In the three-stage gearbox that rolls a robot's forearm, this shaft takes torque from a pressed-on wheel and passes it to the next stage. It runs in two taper roller bearings of 25 mm bore, 15 mm wide at the cone, whose inner faces are 62.5 mm apart. Counting from the rear one, the driven wheel fills 26.75 to 62.5 mm; it has a 28 mm bore with a keyway 8 mm wide and 3.3 mm deep. The next gear has 60 teeth of module 2.5, profile shift -0.3, and spans 1 to 25.75 mm, at 92.35 mm centre distance. The ratio is 4.29. Peak torque is 105 N m in both directions, at up to 430 rpm, in clean oil. Backlash must stay near 0.04 mm. We build 300 gearboxes a year.

A ratio of 4.29 to 60 teeth calls for a 14-tooth pinion. It is too small to fit over a shaft, so I cut it in one piece with the shaft. Fourteen teeth would be undercut without a profile shift of at least 0.18; I use +0.3, which also matches the wheel's -0.3.

The pinion is 41.5 mm across and 26.75 mm long. Its ends serve as shoulders for the rear bearing and the wheel. The wheel's seat is 28.04 mm, a press fit, with a keyseat 8 mm wide, 28 mm long and 4 mm deep. The key alone would see 105 / 0.014 = 7.5 kN, about 125 MPa on its side. The journals are 25.02 mm and 15 mm long.

16MnCr5 is turned, keyseated, hobbed, case-hardened and ground. Grinding after hardening lets us grade tooth thickness and pick a shaft that gives the small backlash.

The model, in CadQuery:

```python
"""Shaft 4A, about Z, with its front end up. The rear bearing's inner face, from which the brief counts, lies at z = -271.75."""

import math
import cadquery as cq

TIGHT, PRESS = 0.02, 0.04  # interference on the diameter: of a small bearing ring, of a hub or pin


def sin(degrees):
    return math.sin(math.radians(degrees))


def cos(degrees):
    return math.cos(math.radians(degrees))


def tan(degrees):
    return math.tan(math.radians(degrees))


def polar(radius, angle):
    return radius * cos(angle), radius * sin(angle)


BACKLASH = 0.15  # at the standard centres
PRESSURE_ANGLE = 20


def pitch_radius(module, teeth):
    return module * teeth / 2


def tip_radius(module, teeth, shift):
    return pitch_radius(module, teeth) + module * (1 + shift)


def tooth_gaps(module, teeth, shift, z0, z1):
    """The gaps that the hob cuts, as one ring; a tooth stands on +X."""
    pitch_r, tip_r = pitch_radius(module, teeth), tip_radius(module, teeth, shift)
    base, root, tip = pitch_r * cos(PRESSURE_ANGLE), tip_r - 2.25 * module, tip_r + 0.1 * module
    thick = module * (math.pi / 2 + 2 * shift * tan(PRESSURE_ANGLE)) - BACKLASH / 2

    def involute(angle):
        return math.tan(angle) - angle

    def half(r):
        return math.degrees(thick / 2 / pitch_r + involute(math.radians(PRESSURE_ANGLE)) - involute(math.acos(min(base / r, 1))))

    radii = [base + (tip - base) * f for f in (0, 0.1, 0.3, 0.6, 1)]
    step = 360 / teeth
    gaps = cq.Workplane("XY", origin=(0, 0, z0)).circle(tip + 1).moveTo(*polar(root, -half(root)))
    for k in range(teeth):
        up = [polar(r, k * step - half(r)) for r in radii]
        down = [polar(r, k * step + half(r)) for r in reversed(radii)]
        gaps = (
            gaps.lineTo(*up[0])
            .spline(up[1:], includeCurrent=True)
            .lineTo(*down[0])
            .spline(down[1:], includeCurrent=True)
            .lineTo(*polar(root, k * step + half(root)))
            .lineTo(*polar(root, (k + 1) * step - half(root)))
        )
    return gaps.close().extrude(z1 - z0)


PINION_4A = (2.5, 14, 0.3)  # module, teeth, shift
CASE_FLOOR = -206
CASE_RIM = -275
BEARING_BORE, BEARING_WIDTH = 25, 16.25  # 30205
SHAFT_SEAT = 13
SHAFT_FRONT, SHAFT_REAR = CASE_FLOOR + SHAFT_SEAT - BEARING_WIDTH, CASE_RIM - SHAFT_SEAT + BEARING_WIDTH  # the shafts' shoulders
STAGE_X = -245  # between the two planes of gears
BORE_A = 28  # the wheel's pressed seat
KEY_WIDTH, KEY_LENGTH = 8, 28  # DIN 6885 A
SEAT_DEPTH, KEY_Z = 4, (STAGE_X + SHAFT_FRONT) / 2
JOURNAL_R, JOURNAL_L = (BEARING_BORE + TIGHT) / 2, 15
SEAT_R = (BORE_A + PRESS) / 2
TIP_R = tip_radius(*PINION_4A)

# Journal, pinion, the wheel's seat and the other journal.
profile = [
    (0, SHAFT_REAR - JOURNAL_L),
    (JOURNAL_R - 1, SHAFT_REAR - JOURNAL_L),
    (JOURNAL_R, SHAFT_REAR - JOURNAL_L + 1),
    (JOURNAL_R, SHAFT_REAR),
    (TIP_R, SHAFT_REAR),
    (TIP_R, STAGE_X),
    (SEAT_R, STAGE_X),
    (SEAT_R, SHAFT_FRONT - 0.5),
    (SEAT_R - 0.5, SHAFT_FRONT),
    (JOURNAL_R, SHAFT_FRONT),
    (JOURNAL_R, SHAFT_FRONT + JOURNAL_L - 1),
    (JOURNAL_R - 1, SHAFT_FRONT + JOURNAL_L),
    (0, SHAFT_FRONT + JOURNAL_L),
]
shaft = cq.Workplane("XZ").polyline(profile).close().revolve(360, (0, 0), (0, 1))

keyseat = (
    cq.Workplane("YZ", origin=(SEAT_R, 0, KEY_Z))
    .placeSketch(cq.Sketch().rect(KEY_WIDTH, KEY_LENGTH).vertices().fillet(KEY_WIDTH / 2 - 0.01))
    .extrude(-SEAT_DEPTH)
)

result = shaft.cut(keyseat).cut(tooth_gaps(*PINION_4A, SHAFT_REAR, STAGE_X))
```
